A clevis screws into the top of a jack's push tube with an M54 x 1.5 thread, and must come tight with its cross pin along either of two lines 90° apart, wherever the thread happens to start. A ring between them sets that angle: from the thread's axis, the tube's end face is flat from 55 to 62.2 mm diameter, and the clevis has a flat shoulder out to 61.9 mm with a 54 mm centring land, 1 mm high, below it. The joint passes 25 kN in push, its rim is open to the air of a dusty hall, and 300 jacks a year need one ring each, fitted individually.

What matters here is thickness. The pin's line repeats every half turn, and half a turn of a 1.5 mm thread is 0.75 mm. A ring ground to anything from 0.6 to 1.35 mm therefore reaches every angle. It is drawn at 1 mm, near the middle of that range; the sheet it is cut from must start thicker than 1.35 mm.

The ring is laser cut and then ground to fit its own jack. Grinding would take any plating off the faces, so I use stainless steel, which needs none. Grade 430 is magnetic and holds on a grinder's magnetic chuck.

The 54.8 mm bore drops over the 54 mm land with 0.4 mm clearance all round. The outside is 62 mm, so the ring covers nearly the whole end face of the tube. Push presses it with 25,000 / 643 mm² = 39 MPa.

The model, in OpenSCAD:

```openscad
// Clevis shim. Ground 0.6 to 1.35 thick, so that the clevis comes tight with its cross pin along either of two lines 90° apart.

$fn = 192;

shim_t = 1;
clevis_shim_bore = 54.8;
clevis_shim_d = 62;

eps = 0.01;

difference() {
    cylinder(d = clevis_shim_d, h = shim_t);
    translate([0, 0, -eps])
        cylinder(d = clevis_shim_bore, h = shim_t + 2 * eps);
}
```
